A sliding carriage of about 4.5 t is stopped at each end of its 480 mm stroke by a rubber buffer, and this part, hanging from the carriage's flat underside, is what meets both buffers. The buffers are 70 mm in diameter, face each other along the stroke, and have their common axis 112.5 mm below that underside; their brackets can be placed to suit this part's thickness. On one side a frame beam runs 45 mm from the buffers' axis. On the other, two inductive switches look at the part from 39 mm off the axis, 19.5 mm below the carriage, and want a 4 mm gap. A buffer can push with 20 kN. We need 20 a year.

This is a short cantilever that gets hit from both sides. I make it from one piece of S355 plate, 70 x 155 x 40 mm, cut from the flat and welded under the carriage.

The thickness lies along the stroke, where the push bends it. At the root, 20 kN × 112.5 mm on a section 70 wide and 40 thick gives 120 MPa. A 20 mm plate would see about 480 MPa and yield.

The width of 70 mm matches the buffer, so the rubber is supported right across. It also leaves 10 mm to the frame beam on one side and the wanted 4 mm to the switches on the other. No separate switch flag is needed.

At 155 mm long, the part ends 7.5 mm below the buffers' lower edge. The two lower corners are rounded by 10 mm.

CAD program (build123d, mm):

```python
"""Striker, drawn lying flat: the carriage's underside is at y = 0, the part hangs toward -y, and z runs along the stroke."""

from build123d import *

UP = (0, 0, 1)
STRIKER_T = 40
STRIKER_W = 70
STRIKER_H = 155


def outline(*points):
    """A closed outline through corners (x, y), or (x, y, radius) where they are rounded."""
    with BuildSketch() as sketch:
        with BuildLine():
            Polyline(*[p[:2] for p in points], close=True)
        make_face()
        for x, y, radius in (p for p in points if len(p) == 3 and p[2]):
            fillet(sketch.vertices().sort_by_distance((x, y, 0))[0], radius)
    return sketch.sketch


def symmetric(*half):
    """An outline of which the half at +x is given."""
    return outline(*half, *[(-p[0], *p[1:]) for p in reversed(half)])


def holes(points, d):
    with Locations(*points):
        Hole(d / 2)


def plate(sketch, t, *drilled):
    """A flat piece with sets of holes (points, diameter)."""
    with BuildPart() as piece:
        extrude(sketch, t, UP)
        for points, d in drilled:
            holes(points, d)
    return piece.part


result = plate(symmetric((STRIKER_W / 2, -STRIKER_H, 10), (STRIKER_W / 2, 0)), STRIKER_T)
```
